- Right wall of a drawer that holds 10 kg and gets tugged with 200 N at full travel; 600 a year.
- Datum: inner face, lower edge, at the back of the drawer front. x runs outward, y back, z up.
- Drawer front: 16 thick. It can be cut 7 deep from behind, but its upper edge must stay whole. Its top is at z = 184.
- Cabinet wall: x = 24.95. A bought slide between them needs 12.7 to 13.2.
- Slide: 300 long, with 3.5 mm screws at y = 30, 114, 208, z = 75, entering up to 9.
- Drawer bottom: 6 to 6.4 thick, underside at z = 7.75, reaching x = 5.5.
- Drawer back: 12 thick, from y = 278 to 290, reaching x = 6.
- Height free: up to z = 187.

The slide leaves 11.75 to 12.25 mm for this wall, so it is 12 mm acacia, 300 long and 184 high, with the grain along its length.

The tug tries to pull the front off. I shape the front end as a dovetail tail, 6.5 long with 14° flanks and a neck of 6.3, which holds by its shape as well as by glue. Half the tug on a neck 170 high is 100 / (6.3 × 170), about 0.1 MPa. The tail's upper end is round and stops about 9 mm below the top. The side slides up from below, and the front's upper edge stays whole.

The groove for the bottom is 6.5 high and 6 deep, half the thickness. It runs right through, so the bottom can be pushed in from behind. The housing for the back is 12.2 wide, also 6 deep. Slide pilots go 9 deep and leave 3 mm. All of it is routed; the board stands on end for its tail.

CAD program (FreeCAD, mm):

```python
"""Right drawer side."""

from math import radians, tan
import FreeCAD as App
import Part
from FreeCAD import Vector

HEIGHT = 1800
BASE_H = 132
PANEL = 16
ROWS = 4
FIT = 0.2  # play in glued grooves
FLOOR_Z = BASE_H + PANEL
INNER_H = HEIGHT - PANEL - FLOOR_Z
SIDE_H = INNER_H + PANEL
ROW_PITCH = SIDE_H / ROWS
CUBBY_H = ROW_PITCH - PANEL
PLY = 6
DRAWER_PILOT = (2.5, 9)
GAP = 3
SLIDE_L = 300
INNER_SCREWS_Y = [28, 112, 206]
SLIDE_SETBACK, SLIDE_Z = 2, 85  # from the back and the lower edge of the drawer front
FRONT_H = (CUBBY_H - 3 * GAP) / 2
BOX_T, BOX_L, BOX_Z = 12, SLIDE_L, 10
BOX_H = FRONT_H - BOX_Z
GROOVE = 6  # depth of grooves and housings
DOVETAIL_D, DOVETAIL_ANGLE, DOVETAIL_DEPTH = 10, 14, 7  # the sides slide up into stopped dovetail grooves of the front
DOVETAIL_MOUTH = DOVETAIL_D - 2 * DOVETAIL_DEPTH * tan(radians(DOVETAIL_ANGLE))
TAIL_NECK, TAIL_L, TAIL_H = DOVETAIL_MOUTH - FIT, DOVETAIL_DEPTH - 0.5, BOX_H - 14  # the tail leaves room for glue at its tip
BOX_FLOOR_Z = 11
PLY_GROOVE = PLY + 0.5  # plywood comes up to 0.4 over
BOX_BACK_Y = BOX_L - 10 - BOX_T


def polygon_face(points, z):
    """A horizontal face with the given corners."""
    corners = [Vector(x, y, z) for x, y in points]
    return Part.Face(Part.makePolygon(corners + corners[:1]))


def dovetail(neck, length, height):
    """An upright tail or its groove: it widens from y = 0 toward the front, and its upper end is round."""
    tip = neck / 2 + length * tan(radians(DOVETAIL_ANGLE))
    round_end = polygon_face([(0, 0), (0, -length), (tip, -length), (neck / 2, 0)], height).revolve(
        Vector(0, 0, height), Vector(0, -1, 0), 180
    )
    return (
        polygon_face([(-neck / 2, 0), (-tip, -length), (tip, -length), (neck / 2, 0)], 0)
        .extrude(Vector(0, 0, height))
        .fuse(round_end)
    )


tail = dovetail(TAIL_NECK, TAIL_L, TAIL_H).translated(Vector(BOX_T / 2, 0, 0))
floor_groove = Part.makeBox(
    2 * GROOVE, 2 * BOX_L, PLY_GROOVE, Vector(-GROOVE, -BOX_L, BOX_FLOOR_Z - PLY_GROOVE / 2)
)
# housing for the back
housing = Part.makeBox(2 * GROOVE, BOX_T + FIT, BOX_H, Vector(-GROOVE, BOX_BACK_Y - FIT / 2, 0))

pilot_d, pilot_depth = DRAWER_PILOT
pilots = [
    Part.makeCylinder(
        pilot_d / 2, pilot_depth, Vector(BOX_T, SLIDE_SETBACK + y, SLIDE_Z - BOX_Z), Vector(-1, 0, 0)
    )
    for y in INNER_SCREWS_Y
]

board = Part.makeBox(BOX_T, BOX_L, BOX_H).fuse(tail).removeSplitter()
for tool in [floor_groove, housing] + pilots:
    board = board.cut(tool)

result = board.removeSplitter()
Part.show(result)
```
